The frame of a scraper plane, 2,000 a year and used dry, slides on a face at least 200 mm long and flat within 0.08 mm, under pushes of 150 N. On a cross axis 10 mm above that face it carries a blade carrier, 74.4 mm wide, on two 5 x 14 mm dowels; this leans 0 to 25 degrees forward, its 73 mm edge crosses the face 3.7 to 7.6 mm ahead, and its 88 mm wide arms pass 28 mm up at 29 mm ahead. Two cupped nuts close on a 15 mm ball 21 mm behind the axis and 40.6 mm up, round a 7.94 mm rod tilting 3 degrees, and handles on 7/32-20 studs seat 6.5 mm up: one 96.5 mm ahead with a 12.2 mm socket, one 106.5 mm behind, raked 23 degrees forward, with pockets 12.2 and 7.2 mm wide at 105.1 and 68 mm behind.

Flatness and a sliding face point to grey iron, sand cast, stress relieved, then milled and ground. The sole is 236 x 86 mm and 6.5 mm thick.

The mouth is 9.5 x 76 mm, which covers the edge's travel but leaves only 5 mm of sole at each end. Cheeks up to 43.5 mm high bridge it, and fall away forward to clear the carrier's arms. Pads inside them stand 74.8 mm apart, so the carrier has 0.2 mm a side and each dowel 5.6 mm of iron.

A drafted post carries the ball, milled from both ends on one centre so that both nuts seat at any tilt. Its 9 mm hole clears the tilting rod. Ribs on the post's faces supply the ball's stock, and two stays run back to the heel.

The stud bosses stand 8.5 mm tall for blind threads. The front one is milled to a 12 mm spigot. The rear one and a small nub get flats 12 and 7 mm across, which stop that handle twisting.

The model, in CadQuery:

```python
"""Body."""

import cadquery as cq
from math import cos, radians, sin, sqrt, tan

TAP_D = 5.56
PIN_D = 5
PIN_TIGHT = 0.01
DRAFT, BODY_DRAFT, ROOM_DRAFT = 2, 1.2, 1.5
STOCK = 2  # on the faces of the pivot pads
HALF_WIDTH, SIDE_R = 43, 520
HEEL_X, TOE_X, CORNERS_X, CORNER_R = -106, 115.5, (-101.5, 108.5), 3
TAIL_X, TAIL_R, TAIL_FILLET = -120.5, 13, 10  # carries the back of the tote
SOLE, SOLE_STOCK, SIDE_STOCK = 6.5, 2.5, 3.2
CHEEK, CHEEK_ROUND, ROOT_FILLET = 4.8, 2, 3
CHEEK_LINE = [(-103, 7), (-98.5, 11), (-88.5, 15), (-77.5, 21), (-67, 29), (-54.5, 37.5), (-43, 42), (-32, 43.5), (-14, 41),
              (3, 35.5), (18.5, 29.5), (33, 24), (47, 20.5), (72, 15.5), (94, 11.5), (103, 9.5), (110, 7)]
PIVOT_Z = 10
POST_X, POST_THICK, POST_R, POST_ROUND = -21, 8, 10.5, 1.2
BALL_R, BALL_FILLET, POST_HOLE = 7.5, 2, 9
SPOT_X, SPOT_R = 3.5, 13.75  # spot faces round the ball, from the post's middle
RIB_X, RIB_ROUND = 7, 2  # a rib up each face of the post carries the ball's stock
STAY_FROM, STAY_TO, STAY_THICK = (POST_X - 1, 6, 23.5), (-98, 27.5, 5.5), 4
MOUTH_REAR, MOUTH_FRONT, MOUTH_HALF, MOUTH_R = 0.5, 10, 38, 3
WELL_Z, WELL_HALF, WELL_R = 3.2, 12, 5.5  # milled well for the holder's knuckle
DIP = [(-9, SOLE), (-3, 5), (11, 5), (19, SOLE)]  # the floor sinks toward the mouth
PAD_R, PAD_Y = 5.5, 37.4  # pads inside the cheeks, round the pivots
BOSS_D, BOSS_HEIGHT, BOSS_STOCK = 12, 8.5, 1.5  # stud bosses: the knob's is milled round, the tote's to two flats
BOSS_SHIFT = 1.4  # the foot of the tote's boss lies ahead of its stud
NUB_X, NUB_D, NUB_FLATS, NUB_HEIGHT = -68, 11, 7, 3  # its flats and those of the boss keep the tote from twisting
STUD_TAP = 10
STUD_HOLE = 12.2
STUD_CORE = 4.3
LEAN = 18
HINGE_X = -2
HINGE_Z = 31.5
ROD_Z = PIVOT_Z + HINGE_Z * cos(radians(LEAN)) - HINGE_X * sin(radians(LEAN))  # the rod lies level
KNOB_X = 96.5
TOTE_STUD_X = -106.5
TOTE_STUD_ANGLE = 23
BOSS_POCKET = 18
NUB_POCKET = 15
TOTE_KEYS = [(TOTE_STUD_X + BOSS_SHIFT, BOSS_POCKET, BOSS_D), (NUB_X, NUB_POCKET, NUB_FLATS)]  # x, length, width across the flats
KNOB_AXIS = cq.Plane.XY((KNOB_X, 0, SOLE))
TOTE_AXIS = cq.Plane(
    (TOTE_STUD_X, 0, SOLE),
    (cos(radians(TOTE_STUD_ANGLE)), 0, -sin(radians(TOTE_STUD_ANGLE))),
    (sin(radians(TOTE_STUD_ANGLE)), 0, cos(radians(TOTE_STUD_ANGLE))),
)
POST_AXIS = cq.Plane.YZ((POST_X, 0, ROD_Z))


def drilled(d, depth):
    """A blind hole with its drill point, down from the origin."""
    return (
        cq.Workplane("XZ")
        .polyline([(0, 0), (d / 2, 0), (d / 2, -depth), (0, -depth - d / 2 / tan(radians(59)))])
        .close()
        .revolve(360, (0, 0, 0), (0, 1, 0))
    )


def upright(width, height, r, foot=0):
    """A drafted profile with rounded top corners."""
    half = width / 2
    top = half - height * tan(radians(DRAFT))
    return (
        cq.Sketch()
        .polygon([(-half, foot), (half, foot), (top, foot + height), (-top, foot + height), (-half, foot)])
        .vertices(">Y")
        .fillet(r)
    )


def boat(stock=0):
    """Sides, toe and heel of the sole."""
    heel, toe = [(x + stock * x / abs(x), HALF_WIDTH + stock - SIDE_R + sqrt(SIDE_R**2 - x**2)) for x in CORNERS_X]
    return (
        cq.Workplane("XY")
        .moveTo(heel[0], -heel[1])
        .threePointArc((0, -HALF_WIDTH - stock), (toe[0], -toe[1]))
        .threePointArc((TOE_X + stock, 0), toe)
        .threePointArc((0, HALF_WIDTH + stock), heel)
        .threePointArc((HEEL_X - stock, 0), (heel[0], -heel[1]))
        .close()
    )


def sole_outline(height):
    tail = cq.Workplane("XY", origin=(TAIL_X + TAIL_R, 0, 0)).circle(TAIL_R).extrude(height)
    return (
        boat().extrude(height)
        .edges("|Z").fillet(CORNER_R)
        .union(tail)
        .edges("|Z").edges("<X").fillet(TAIL_FILLET)
    )


def body_room():
    """The hollow between the cheeks."""
    y = HALF_WIDTH - SIDE_R + sqrt((SIDE_R - CHEEK) ** 2 - 150**2)
    floor = (
        cq.Workplane("XZ")
        .polyline([(-140, SOLE), *DIP, (140, SOLE), (140, 60), (-140, 60)])
        .close()
        .extrude(50, both=True)
        .edges("|Y").filter(lambda e: abs(e.Center().x) < 100).fillet(8)
    )
    return (
        cq.Workplane("XY")
        .moveTo(-150, -y)
        .threePointArc((0, CHEEK - HALF_WIDTH), (150, -y))
        .lineTo(150, y)
        .threePointArc((0, HALF_WIDTH - CHEEK), (-150, y))
        .close()
        .extrude(50, taper=-ROOM_DRAFT)
        .intersect(floor)
        .edges().filter(lambda e: e.Center().z < SOLE + 1 and abs(e.Center().y) > 10)
        .fillet(ROOT_FILLET)
    )


def body_stay():
    """A rib that falls from the post to a corner of the heel."""
    run = cq.Vector(*STAY_TO) - cq.Vector(*STAY_FROM)
    ridge = cq.Plane(STAY_FROM, run.cross(cq.Vector(0, 0, -1)), run)
    foot = cq.Plane((*STAY_FROM[:2], SOLE - 0.2), ridge.xDir, (run.x, run.y, 0))
    hollows = (
        cq.Workplane(foot)
        .pushPoints([(side * (STAY_THICK / 2 + ROOT_FILLET), ROOT_FILLET + 0.1) for side in (1, -1)])
        .circle(ROOT_FILLET)
        .extrude(run.Length)
    )
    above = (
        cq.Workplane(ridge)
        .center(0, -STAY_THICK / 2)
        .rect(50, 50, centered=(True, False))
        .extrude(2 * run.Length, both=True)
    )
    rib = (
        cq.Workplane(ridge)
        .placeSketch(upright(STAY_THICK + 1.4, 20, STAY_THICK / 2 - 0.1, foot=-20))
        .extrude(run.Length)
    )
    return (
        cq.Workplane(foot)
        .rect(STAY_THICK + 2 * ROOT_FILLET, ROOT_FILLET, centered=(True, False))
        .extrude(run.Length)
        .cut(hollows)
        .cut(above)
        .union(rib)
    )


def body_post(half_width, half_thick, edge):
    """A drafted upright with a round top, about the rod."""
    height = ROD_Z + half_width
    foot = half_thick + ROD_Z * tan(radians(BODY_DRAFT))
    head = foot - 60 * tan(radians(BODY_DRAFT))
    side = (
        cq.Workplane("XZ", origin=(POST_X, 0, 0))
        .polyline([(-foot, 0), (foot, 0), (head, 60), (-head, 60)])
        .close()
        .extrude(2 * half_width, both=True)
    )
    return (
        cq.Workplane("YZ", origin=(POST_X, 0, 0))
        .placeSketch(upright(2 * half_width + 2 * height * tan(radians(DRAFT)), height, half_width))
        .extrude(2 * half_thick, both=True)
        .intersect(side)
        .faces("<X or >X").edges("not <Z").fillet(edge)
    )


def body_casting():
    """The raw casting, with stock on the sole, the sides, the pivot pads, the ball and the bosses."""
    stay = body_stay()
    post, rib = body_post(POST_R, POST_THICK / 2, POST_ROUND), body_post(BALL_R, RIB_X, RIB_ROUND)

    # sole and cheeks
    body = (
        cq.Workplane("XZ", origin=(0, 50, 0))
        .moveTo(*CHEEK_LINE[0])
        .spline(CHEEK_LINE[1:], includeCurrent=True)
        .lineTo(130, CHEEK_LINE[-1][1])
        .lineTo(130, -5)
        .lineTo(-130, -5)
        .lineTo(-130, CHEEK_LINE[0][1])
        .close()
        .extrude(100)
        .cut(body_room())
    )
    body = (
        body.edges()
        .filter(lambda e: e.Center().z > 15 and abs(e.Center().y) < HALF_WIDTH)
        .fillet(CHEEK_ROUND)
    )

    # pivot pads
    pad_face = STOCK - PAD_Y
    draft = (
        cq.Workplane("YZ")
        .polyline([(pad_face, PIVOT_Z), (pad_face, PIVOT_Z + 20), (pad_face - 20 * tan(radians(DRAFT)), PIVOT_Z + 20)])
        .close()
        .extrude(2 * PAD_R, both=True)
    )
    pads = (
        cq.Workplane("XZ", origin=(0, 1 - HALF_WIDTH, 0))
        .placeSketch(upright(2 * PAD_R + 2, PIVOT_Z + PAD_R, PAD_R))
        .extrude(PAD_Y - HALF_WIDTH - 1)
        .cut(draft)
        .mirror("XZ", union=True)
    )
    body = body.union(pads)

    # post and stud bosses
    knob_boss = cq.Solid.makeCone(BOSS_D / 2 + BOSS_STOCK + 1, BOSS_D / 2 + BOSS_STOCK, BOSS_HEIGHT, KNOB_AXIS.origin)
    boss_foot = (
        cq.Workplane("XY", origin=(TOTE_STUD_X + BOSS_SHIFT, 0, SOLE))
        .ellipse(BOSS_D / 2 + BOSS_SHIFT, BOSS_D / 2 + BOSS_STOCK + 1)
    )
    boss_top = cq.Workplane(TOTE_AXIS).workplane(offset=BOSS_HEIGHT).ellipse(TAP_D, BOSS_D / 2 + BOSS_STOCK)
    tote_boss = cq.Solid.makeLoft([boss_foot.val(), boss_top.val()])
    body = body.union(post).union(knob_boss).union(tote_boss)
    floor = body.faces("|Z").filter(lambda f: abs(f.Center().z - SOLE) < 0.1)
    roots = [e for f in floor.vals() for w in f.innerWires() for e in w.Edges() if e.Center().x > NUB_X]
    body = body.newObject(roots).fillet(ROOT_FILLET)

    # the post's ribs and stays, and the tote's nub
    nub = cq.Solid.makeCone(NUB_D / 2, NUB_D / 2 - 1, NUB_HEIGHT, cq.Vector(NUB_X, 0, SOLE))
    body = body.union(rib).union(stay).union(stay.mirror("XZ")).union(nub)

    # outline, drafted from the underside
    tail = cq.Solid.makeCone(
        TAIL_R + SIDE_STOCK, TAIL_R + SIDE_STOCK - 1, 30, cq.Vector(TAIL_X + TAIL_R, 0, -SOLE_STOCK)
    )
    outline = boat(SIDE_STOCK).extrude(55, taper=BODY_DRAFT).translate((0, 0, -SOLE_STOCK)).union(tail)
    return body.intersect(outline)


def ball_relief():
    """What is milled from the post's front face to leave the ball."""
    # centre of the fillet between ball and spot face
    x = SPOT_X + BALL_FILLET
    y = sqrt((BALL_R + BALL_FILLET) ** 2 - x**2)
    k = BALL_R / (BALL_R + BALL_FILLET)
    return (
        cq.Workplane("XZ", origin=(POST_X, 0, ROD_Z))
        .moveTo(BALL_R, 0)
        .lineTo(SPOT_X + BALL_R, 0)
        .lineTo(SPOT_X + BALL_R, SPOT_R)
        .lineTo(x, SPOT_R)
        .tangentArcPoint((SPOT_X, SPOT_R - BALL_FILLET), relative=False)
        .lineTo(SPOT_X, y)
        .tangentArcPoint((k * x, k * y), relative=False)
        .tangentArcPoint((BALL_R, 0), relative=False)
        .close()
        .revolve(360, (0, 0, 0), (1, 0, 0))
    )


relief = ball_relief()
body = body_casting().intersect(sole_outline(60))

# well and mouth
well = (
    cq.Workplane("XY", origin=(0, 0, WELL_Z))
    .rect(2 * WELL_HALF, 2 * PAD_Y)
    .extrude(20)
    .edges("|Z").fillet(WELL_R)
)
mouth = (
    cq.Workplane("XY", origin=((MOUTH_REAR + MOUTH_FRONT) / 2, 0, 0))
    .rect(MOUTH_FRONT - MOUTH_REAR, 2 * MOUTH_HALF)
    .extrude(SOLE + 0.3)
    .edges("|Z").fillet(MOUTH_R)
)
body = body.cut(well).cut(mouth)

# the knob's spigot, and the flats that key the tote
body = body.cut(cq.Workplane(KNOB_AXIS).circle(BOSS_D).circle(BOSS_D / 2).extrude(2 * BOSS_HEIGHT))
for x, length, flats in TOTE_KEYS:
    body = body.cut(
        cq.Workplane("XY", origin=(x, 0, SOLE))
        .pushPoints([(0, side * (flats / 2 + BOSS_D / 4)) for side in (1, -1)])
        .rect(length, BOSS_D / 2)
        .extrude(2 * BOSS_HEIGHT)
    )

# the post's ball and hole
body = body.cut(relief).cut(relief.mirror("YZ", (POST_X, 0, ROD_Z)))
body = body.cut(cq.Workplane(POST_AXIS).circle(POST_HOLE / 2).extrude(2 * BALL_R, both=True))

# pivot holes and stud holes
body = body.cut(
    cq.Workplane("XZ", origin=(0, 0, PIVOT_Z))
    .circle((PIN_D - PIN_TIGHT) / 2)
    .extrude(2 * HALF_WIDTH, both=True)
)
for axis in (KNOB_AXIS, TOTE_AXIS):
    top = axis.location * cq.Location((0, 0, BOSS_HEIGHT))
    body = body.cut(cq.Workplane(axis).workplane(offset=BOSS_HEIGHT).circle(TAP_D / 2).extrude(-STUD_TAP))
    body = body.cut(cq.Workplane(obj=drilled(STUD_CORE, STUD_HOLE).val().moved(top)))

result = body
```
